Each side of a life-size model locust's head needs a bulging oval eye, and one piece should fit both sides, at 80 a year. The head offers a flat oval seat of 4.0 × 2.7 mm, less about a fifth at the top and rear where the head curves away, with a hole of 0.8 mm through the wall in its middle; the eye is glued there, should stand about 1 mm proud, and carries no load.

The eye is a small smooth dome in a darker colour than the head, so I print it separately in dark resin. The dome faces up, which keeps supports off the visible side.

The form is a spheroid 3.8 mm long and 2.5 mm across, cut flat 0.15 mm above its middle. It stands 1.10 mm proud, and its flat covers the seat with a little over 0.1 mm to spare all round for glue. At the top and rear, where the seat runs out, the eye overhangs and leaves a gap of up to about 0.6 mm under its edge; it is to be filled with tinted resin when the eye is glued. The rest of the flat and the peg hold the eye, as it carries no load.

A 0.6 mm peg reaches 0.4 mm into the hole and centres the eye, with 0.1 mm of glue round it. The shape is symmetrical both ways, so left and right are the same piece.

CAD program (CadQuery, mm):

```python
"""Eye."""

import cadquery as cq

EYE_SIZE = (3.8, 2.5)
EYE_SINK = 0.15
EYE_PEG_D, EYE_PEG_LENGTH = 0.6, 0.4


def egg(length, d):
    """A spheroid along x."""
    return (
        cq.Workplane("XY")
        .ellipseArc(length / 2, d / 2, 0, 180, startAtCurrent=False)
        .close()
        .revolve(360, (0, 0, 0), (1, 0, 0))
    )


upper_half = cq.Workplane("XY").box(
    2 * EYE_SIZE[0], 2 * EYE_SIZE[1], EYE_SIZE[1], centered=(True, True, False)
)
peg = cq.Workplane("XY").circle(EYE_PEG_D / 2).extrude(EYE_PEG_LENGTH, both=True)

eye = egg(*EYE_SIZE).translate((0, 0, -EYE_SINK)).intersect(upper_half).union(peg)

result = eye
```
